- A robot's cables rise through a fixed steel tube in its first axis. As the robot turns 180° either way, they twist and rub. This part keeps them off the steel and its edges.
- Tube: bore 45 mm, outside 50 mm, 134 mm long, with bevelled mouths. Its top end narrows to 48.6 mm.
- Cables: one of 25 mm, two of 9, two of 6, one of 5. Together they fill a circle of 38.5 mm.
- At assembly the tube, with this part in it, is pushed up through a 50 mm lip seal that must not be cut.
- No screws can be reached once it is in place.
- 500 a year.

The cables need more than 38.5 mm and the tube offers 45, so the wall must be thin. I take a bore of 42 mm, which leaves a wall of 1.5 mm.

Acetal slides well against cable jackets and turns to close sizes, which matters because the fit is the only fixing. The outside is 45.08 mm, so it is pressed into the 45 mm bore by 0.08 mm.

The wear points are the two mouths. At the top a collar 2 mm thick covers the tube's end. It is 48.6 mm across at the steel, flush with the narrowed end, so the lip seal meets no step between the two. But the collar enters the seal first. A 50 mm seal needs a lead-in that starts at about 46.5 mm, so a square upper edge would be 2.1 mm too wide and could cut the lip. The collar's outside therefore tapers from 48.6 mm at the steel to 46.5 mm at the top. At the bottom the liner runs 3 mm past the steel. Both ends of the bore open out in bevels. At the top they leave a twisting cable no sharp corner. At the bottom the bevel is only 0.7 mm deep over 3 mm and alone would end in a nearly square edge, which would rub the cables where they bend into the tube. That edge is therefore rounded to a radius of 0.5 mm.

The model, in FreeCAD:

```python
"""Tube liner, upright. Z = 0 lies 6 mm above the steel tube's lower end, and TUBE_LENGTH counts from there to its top."""

import FreeCAD as App
import Part
from FreeCAD import Vector

J1_OUTPUT_TOP = 56
J1_SEAT = 232
DECK, DECK_T = J1_SEAT - J1_OUTPUT_TOP, 16
TUBE_BORE = 45
TUBE_TOP = 288
TUBE_LENGTH = TUBE_TOP - DECK + DECK_T
LINER_BORE, LINER_SEAT, LINER_FOOT, LINER_TOP = 42, TUBE_BORE / 2 + 0.04, -9, TUBE_LENGTH + 2  # pressed into the tube, it covers both of its mouths; its collar tapers to lead into the lip seal
LINER_PROFILE = [(LINER_BORE / 2, LINER_FOOT + 3), (LINER_BORE / 2 + 0.7, LINER_FOOT), (LINER_SEAT - 0.2, LINER_FOOT), (LINER_SEAT, LINER_FOOT + 1), (LINER_SEAT, TUBE_LENGTH), (24.3, TUBE_LENGTH), (23.25, LINER_TOP),
                 (LINER_BORE / 2 + 1.6, LINER_TOP), (LINER_BORE / 2 + 0.5, LINER_TOP - 1), (LINER_BORE / 2, LINER_TOP - 3)]


def revolved(profile):
    """Revolves a closed run of (radius, height) about Z."""
    corners = [Vector(r, 0, h) for r, h in profile]
    half = Part.Face(Part.makePolygon(corners + corners[:1]))
    return half.revolve(Vector(0, 0, 0), Vector(0, 0, 1), 360)


liner = revolved(LINER_PROFILE)

# round the inner edge of the foot
foot_edges = [e for e in liner.Edges
              if isinstance(e.Curve, Part.Circle)
              and abs(e.Curve.Center.z - LINER_FOOT) < 1e-4
              and abs(e.Curve.Radius - (LINER_BORE / 2 + 0.7)) < 1e-4]
liner = liner.makeFillet(0.5, foot_edges)

result = liner
Part.show(result)
```
